Takes the torque from a clutch spring and drives a servo's output gear. Datum: pocket floor of the clutch wheel, on a Ø1 steel pin, z up, mm.

- The pocket is Ø6.89 inside. The wheel's sleeve, Ø2.7, ends at z 1.45 and supports this piece.
- The spring stands on the floor, 2.2 high. Its two opposite eyes, Ø1.85, have their centres about 2.7 from the axis. They must slide 0.16 inward but turn with this piece. Its bow passes one side, 2.92 from the axis at the nearest.
- Output gear: 22 teeth, module 0.4, 25° pressure angle, shift -0.4, addendum 1.2 modules, 6.0 centres, from z 2.5 to 5.5, 22:8.
- A fixed face at z 5.7 limits the float.
- Torque 30 mN m at slip, 40 at worst.
- The spring must not climb out.
- 200,000 a year, greased.

The output gear reaches to 1.3 from this axis, so everything wider than the teeth must end below z 2.5. The hub does so at z 2.25.

The hub is Ø5.75, with flats 5.2 apart that leave the bow room to flex. Two slots 1.89 wide guide the eyes with 0.04 of play. At 40 mN m each eye pushes with 40 / (2 × 2.7) = 7.4 N. The teeth start right above the slots and overlap the eyes, which keeps the spring down.

Below, the hub straddles the sleeve through a Ø2.8 bore and stands on its end. It stays 0.4 above the pocket's floor, so the gate can sit on its underside without rubbing.

Eight teeth, shifted +0.4 for thicker roots, carry 40 / 1.6 = 25 N at worst. They are 3.29 long and stop 0.16 under the fixed face. Moulded acetal slides well on the steel eyes and pin, with a 1.04 bore.

The part in FreeCAD (millimetres):

```python
"""Clutch pinion. The hub straddles the wheel's sleeve and stands on its end; the teeth above the hub's slots keep the spring down.

The piece is drawn with its underside on z = 0, which lies 0.4 above the pocket's floor. DECK_TOP and the heights in _Z count from the servo's underside.
"""

import math
import FreeCAD as App
import Part
from FreeCAD import Vector

DECK_TOP = 17.9
MESH_4 = (8, 22, 0.4, 1.2)
PRESSURE_ANGLE = 25  # at the clutch's slip the roots of this mesh carry 43 MPa
SHIFT, PINION_ADDENDUM, TIP_CLEAR, ROOT_R = 0.4, 0.85, 0.2, 0.4  # in modules; the pinions are shifted out, the wheels in
BACKLASH = 0.04
RUN_PLAY = 0.04
FILM, END_PLAY = 0.02, 0.16  # grease under each gear, and the float over each stack
PASSING, ROOM = 0.25, 0.2  # between wheels that pass each other; round other parts
BORE_LEAD_IN = 0.1
SEAT_PLAY = 0.05
PIN_D = 1.0
GEAR_1_FACE, GEAR_2_FACE, OUTPUT_FACE = 0.8, 1.1, 3.0
CLUTCH_FLOOR = 0.8
SLEEVE_D, SLEEVE_H = 2.7, 2.25  # the wheel's bearing on the pin reaches past the middle of its teeth
SPRING_T, SPRING_H, SPRING_PLAY = 0.35, 2.2, 0.05
EYE_R = 0.75
CLUTCH_HUB_D, CLUTCH_HUB_FLATS, SLOT_FROM, HUB_LIFT = 5.75, 5.2, 1.5, 0.4  # the hub's gate passes over the wheel's floor
EYE_D = 2 * EYE_R + SPRING_T
CLUTCH_H = CLUTCH_FLOOR + SPRING_H + SPRING_PLAY
GEAR_1_Z = DECK_TOP + ROOM
GEAR_2_Z = GEAR_1_Z + GEAR_1_FACE + PASSING
CLUTCH_Z = GEAR_2_Z + GEAR_2_FACE + PASSING
CLUTCH_HUB_Z = CLUTCH_Z + CLUTCH_FLOOR + HUB_LIFT
OUTPUT_Z = CLUTCH_Z + CLUTCH_H + PASSING
PIN_BOSS_Z = OUTPUT_Z + OUTPUT_FACE + END_PLAY + 2 * FILM
HUB_SEAT, CLUTCH_PINION_H = CLUTCH_Z + SLEEVE_H - CLUTCH_HUB_Z, PIN_BOSS_Z - END_PLAY - CLUTCH_HUB_Z


def polar(radius, degrees):
    return Vector(radius * math.cos(math.radians(degrees)), radius * math.sin(math.radians(degrees)), 0)


def involute(teeth, module, shift, addendum, dedendum):
    """Outline of a spur gear with round roots and one tooth on +x."""
    pressure = math.radians(PRESSURE_ANGLE)
    pitch = module * teeth / 2
    base, tip, root = pitch * math.cos(pressure), pitch + module * (addendum + shift), pitch - module * (dedendum - shift)

    def half_tooth(radius):
        roll = math.acos(min(1, base / radius))
        at_pitch = (math.pi / 2 + 2 * shift * math.tan(pressure) - BACKLASH / module / 2) / teeth
        return math.degrees(at_pitch + math.tan(pressure) - pressure - math.tan(roll) + roll)

    foot = max(base, root + ROOT_R * module)
    flank = (foot, (foot + tip) / 2, tip)
    edges = []
    for middle in (k * 360 / teeth for k in range(teeth)):
        rising = [polar(r, middle - half_tooth(r)) for r in flank]
        falling = [polar(r, middle + half_tooth(r)) for r in reversed(flank)]
        next_foot = polar(foot, middle + 360 / teeth - half_tooth(foot))
        edges += [
            Part.Arc(*rising).toShape(),
            Part.Arc(rising[-1], polar(tip, middle), falling[0]).toShape(),
            Part.Arc(*falling).toShape(),
            Part.Arc(falling[-1], polar(root, middle + 180 / teeth), next_foot).toShape(),
        ]
    return Part.Face(Part.Wire(edges))


def pinion_outline(mesh):
    return involute(mesh[0], mesh[2], SHIFT, PINION_ADDENDUM, mesh[3] + TIP_CLEAR)


hub, seat = CLUTCH_Z + CLUTCH_H - CLUTCH_HUB_Z, HUB_SEAT
height, slot = CLUTCH_PINION_H, EYE_D + RUN_PLAY

# hub with two flats and a round-cornered slot from each side
width = CLUTCH_HUB_D + ROOM
pinion = Part.makeCylinder(CLUTCH_HUB_D / 2, hub)
pinion = pinion.common(Part.makeBox(width, CLUTCH_HUB_FLATS, hub, Vector(-width / 2, -CLUTCH_HUB_FLATS / 2, 0)))
gate = Part.makeBox(CLUTCH_HUB_D, slot, hub, Vector(SLOT_FROM, -slot / 2, 0))
gate = gate.makeFillet(EYE_R, [e for e in gate.Edges if abs(e.CenterOfMass.x - SLOT_FROM) < 0.001 and abs(e.CenterOfMass.z - hub / 2) < 0.001 and abs(e.CenterOfMass.y) > slot / 4])
pinion = pinion.cut(gate).cut(gate.rotated(Vector(0, 0, 0), Vector(0, 0, 1), 180))

# seat over the sleeve
sleeve = Part.makeBox(CLUTCH_HUB_D, slot, seat, Vector(-CLUTCH_HUB_D / 2, -slot / 2, 0))
sleeve = sleeve.fuse(Part.makeCylinder(SLEEVE_D / 2 + SEAT_PLAY, seat)).removeSplitter()
pinion = pinion.cut(sleeve).removeSplitter()
mouth = [e for e in pinion.Edges if abs(e.CenterOfMass.z) < 0.001 and abs(e.CenterOfMass.y) < SLEEVE_D / 2 + ROOM]
pinion = pinion.makeChamfer(BORE_LEAD_IN, mouth)

# teeth
teeth = pinion_outline(MESH_4).extrude(Vector(0, 0, height - hub))
teeth.translate(Vector(0, 0, hub))
pinion = pinion.fuse(teeth).removeSplitter()

# bore for the pin, countersunk at the seat
sink = PIN_D / 2 + 1.5 * BORE_LEAD_IN
pinion = pinion.cut(Part.makeCylinder((PIN_D + RUN_PLAY) / 2, height, Vector(0, 0, seat)))
pinion = pinion.cut(Part.makeCone(sink, 0, sink, Vector(0, 0, seat)))

result = pinion.removeSplitter()
Part.show(result)
```
